- Gripping skin for the end of an artificial finger. The wearer picks up glasses, paper and tools with it.
- It goes over a hard nylon cap. Datum: the axis of the finger's middle joint, x forward.
- The cap starts at x = 11.5, where it is 10.0 wide and 9.6 high with rounded sides. It runs straight to x = 19.5, then bends 20 degrees toward the palm on a 12 mm radius, narrowing to 9.4 × 9.0, and ends in a dome 3.8 long.
- Behind x = 11.5 the finger is 11.6 × 11.2, with 4.4 mm corners. The cover should continue that surface without a step.
- Two screw heads in the cap's palm side must be covered, yet reachable once a year.
- Pinch force 10 N. Sweat, rain, skin contact.
- 450 a year.

Grip on glass and paper calls for a soft, high-friction skin, and silicone also stands sweat and skin contact. The cover has to come off for the two screws, so it is held by its own stretch, without glue.

Outside it is moulded 11.3 × 10.9 at the open end, 0.15 mm smaller all round than the finger behind, with corners of about 4.3 mm radius. Stretched over the cap, its soft edge then lies flush to within 0.05 mm. Moulded to the finger's own 11.6 × 11.2, with corners as full as the cap's, it would stand not quite 0.2 mm proud on the flats and 0.3 mm at the corners, and the brief wants no step. Inside it is moulded 0.2 mm smaller all round than the cap, 9.6 × 9.2, which stretches it by about 4%. The moulded wall is about 0.85 mm. It follows the cap's 20 degree bend and closes over the dome.

It is pressed between two halves over a core. The bend and the closed end would trap a stiff material on that core, but silicone peels off. One simple mould serves all three fingers.

The model, in CadQuery:

```python
"""Finger cover. Drawn as moulded: it is stretched over the cap."""

import math
import cadquery as cq

NECK_END = 11.5
COVER_GRIP = 0.2  # how far the cover is stretched
COVER_EASE, COVER_FULLNESS = 0.15, 2.7  # its outside is moulded this much smaller than the finger, with rounder corners than the cap's, and is flush once stretched
TIP_W, TIP_H, TIP_FULLNESS, COVER_T = 11.6, 11.2, 2.9, 0.8
TIP_STRAIGHT, TIP_BEND_R, TIP_BEND, TIP_DOME = 19.5, 12, 20, 4.6  # the last joint is a fixed bend


def fingertip(inset, start=NECK_END, fullness=TIP_FULLNESS):
    """The solid tip: straight, then the fixed bend, then a dome."""
    pos = lambda x, y, z: cq.Location(cq.Vector(x, y, z))
    turn = lambda angle: cq.Location(cq.Vector(0, 0, 0), cq.Vector(0, 1, 0), angle)
    stations = [(pos(start + (TIP_STRAIGHT - start) * k / 3, 0, 0), 1) for k in range(4)]
    stations += [(pos(TIP_STRAIGHT, 0, -TIP_BEND_R) * turn(TIP_BEND * k / 2) * pos(0, 0, TIP_BEND_R), 1 - 0.03 * k) for k in (1, 2)]
    last, size = stations[-1]
    stations += [(last * pos((TIP_DOME - inset) * math.sin(a), 0, 0), size * math.cos(a) ** 0.7) for a in map(math.radians, (22, 44, 62, 76, 86))]
    curve = lambda v: math.copysign(abs(v) ** (2 / fullness), v)
    ring = [(curve(math.sin(t)) * (TIP_W / 2 - inset), -curve(math.cos(t)) * (TIP_H / 2 - inset)) for t in ((k + 0.5) * math.pi / 8 for k in range(16))]
    wires = []
    for place, size in stations:
        points = [cq.Vector(*(place * pos(0, y * size, z * size)).toTuple()[0]) for y, z in ring]
        edge = cq.Edge.makeSpline(points, periodic=True, parameters=list(range(17)))
        wires.append(cq.Wire.assembleEdges([edge]))
    return cq.Workplane(obj=cq.Solid.makeLoft(wires))


cover = fingertip(COVER_EASE, fullness=COVER_FULLNESS).cut(fingertip(COVER_T + COVER_GRIP, NECK_END - 1))

result = cover
```
